- Spreads water evenly to four nozzles ahead of a robot's mop.
- Datum: robot's middle, heights from the floor. All on one line across the robot, 45 mm behind its middle (y = 45).
- Nozzles: x = ±27 and ±81, pushed in from below. Spigot 4.35 mm, 3.3 mm long, with an O-ring of 1 mm cord in a 3.06 mm groove; 7 mm flange, top at height 8; orifice 0.4 mm.
- Lid above: underside at 14.8, with a 1 mm high tongue, a hollow rim 0.7 mm thick, 204.3 × 4.7 mm outside, round ends. Water enters through it at x = 99.8, and a temperature probe sits on it at x = -99.8. It carries the bar.
- Room: robot's bottom cover at 12, with 9 mm holes at the nozzles; ribs 8.4 mm apart, broken for 8 mm at x = 0 to clear the bar's gate.
- Flow: 100 ml/min in all. Must stay tight.
- 60,000 a year.

Only 2.8 mm of height is free between cover and lid, so the bar is a flat trough, 207.6 × 8 mm, open upward and closed by welding the lid on. ABS welds well and stands water. It is injection moulded, with the gate on a long side at x = 0, where the ribs are broken; beside them it has only 0.2 mm.

The lid is welded on by ultrasound. The rim is 1.6 mm wide, and if it were flat, without an energy director, the seam might leak. So a pointed ridge 0.6 mm wide and 0.3 mm high runs along the middle of the rim, all the way round. Before welding the lid stands on this ridge, with 0.7 mm of its tongue in the channel to place it. The ridge then melts and spreads over the rim as a film of about 0.06 mm, to which the cover below yields.

The channel is 4.8 mm wide and 1.6 mm deep; in its upper 1 mm the lid's tongue leaves 3.3 mm of the width. Even flow asks that it loses little against the nozzles. At 25 ml/min an orifice of 0.4 mm takes about 11 kPa, the whole channel less than 0.5 kPa, so the far nozzle gets nearly as much as the near one.

Four sockets of 7.5 mm reach down through the cover's holes with 0.75 mm to spare all round. Their bores are 4.5 mm, which squeezes the O-ring by about a quarter, and have a lead-in of 0.5 mm so that it is not cut. They are 3.4 mm deep, a little more than the spigot, so the flange seats first. A 2.2 mm hole joins each to the channel.

CAD program (build123d, mm):

```python
"""Spray bar."""

import math
from build123d import *

WALL = 2
DRAFT, FREE_DRAFT = 0.6, 1.5  # the second where nothing fits closely
COVER_Z = 10  # ground clearance
FLOOR_Z = 16  # underside of the chassis
HOSE_X = 99.8
SPRAY_Y = 45
SPRAY_W = 8
NOZZLES_X = (-81, -27, 27, 81)
NOZZLE_D = 4.5
NOZZLE_Z = 8


def around(angle, r, centre=(0, 0)):
    """The point r from centre, angle counted from +x."""
    return centre[0] + r * math.cos(math.radians(angle)), centre[1] + r * math.sin(math.radians(angle))


def rects(points, w, h, r=0, turn=0):
    with BuildSketch() as outline:
        with Locations(*[Location((*p[:2], 0), p[2] if len(p) > 2 else turn) for p in points]):
            RectangleRounded(w, h, r) if r else Rectangle(w, h)
    return outline.sketch


def discs(d, *points):
    with BuildSketch() as outline:
        with Locations(*(points or [(0, 0)])):
            Circle(d / 2)
    return outline.sketch


def edges_at(edges, z):
    return edges.filter_by_position(Axis.Z, z - 0.01, z + 0.01)


def prism(outline, z0, z1, draft=None, r=0):
    """The outline drawn from z0 to z1 and narrowing on the way; steps up to 3 high stay square. r rounds the edges at z1."""
    draft, solids = (DRAFT if abs(z1 - z0) > 3.001 else 0) if draft is None else draft, []
    for face in outline.faces():
        solid = Solid.extrude(face.moved(Location((0, 0, z0))), (0, 0, z1 - z0))
        sides = [f for f in solid.faces() if abs(f.normal_at().Z) < 0.01]
        solids.append(solid.draft(sides, Plane((0, 0, z0), z_dir=(0, 0, z1 - z0)), draft) if draft else solid)
    return [solid.fillet(r, edges_at(solid.edges(), z1)) if r else solid for solid in solids]


def pad(outline, z0, z1, draft=None, on=Plane.XY, mode=Mode.ADD, r=0):
    add([solid.moved(on.location) for solid in prism(outline, z0, z1, draft, r)], mode=mode)


def pocket(outline, z0, z1, draft=None, on=Plane.XY, r=0):
    """Its mouth is at z0, its floor at z1."""
    pad(outline, z0, z1, draft, on, Mode.SUBTRACT, r)


def spun(profile, arc=360, start=0):
    """The profile (r, z) turned about z."""
    return Solid.revolve(Face(Wire.make_polygon([(*around(start, r), z) for r, z in profile])), arc, Axis.Z)


def turned(profile, points=((0, 0),), mode=Mode.ADD, on=Plane.XY):
    solid = spun(profile)
    add([solid.moved(on.location * Location((*p, 0))) for p in points], mode=mode)


def bores(points, d, z0, z1, lead=0.3, on=Plane.XY):
    """Holes from their mouth at z0 to z1, with a lead-in."""
    step = math.copysign(lead, z1 - z0)
    turned([(0, z0), (d / 2 + lead, z0), (d / 2, z0 + step), (d / 2, z1), (0, z1)], points, Mode.SUBTRACT, on)


def spray_outline(grow=0):
    return rects([(0, SPRAY_Y)], 2 * HOSE_X + SPRAY_W + 2 * grow, SPRAY_W + 2 * grow, SPRAY_W / 2 + grow - 0.1)


low, nozzles = COVER_Z + WALL, [(x, SPRAY_Y) for x in NOZZLES_X]
with BuildPart() as bar:
    pad(spray_outline(), low, FLOOR_Z - 1.2)
    pad(spray_outline(-0.5), FLOOR_Z - 1.2, FLOOR_Z - 0.9, 43)  # this and the next line leave a pointed ridge on the rim, which melts as the lid is welded on
    pocket(spray_outline(-0.82), FLOOR_Z - 0.9, FLOOR_Z - 1.2, 43)
    pocket(spray_outline(-1.6), FLOOR_Z - 1.2, low + 1.2)
    pad(discs(NOZZLE_D + 3, *nozzles), low, NOZZLE_Z, FREE_DRAFT)
    bores(nozzles, NOZZLE_D, NOZZLE_Z, NOZZLE_Z + 3.4, 0.5)
    pocket(discs(2.2, *nozzles), NOZZLE_Z + 3.4, low + 1.2, 3)

result = bar.part
```
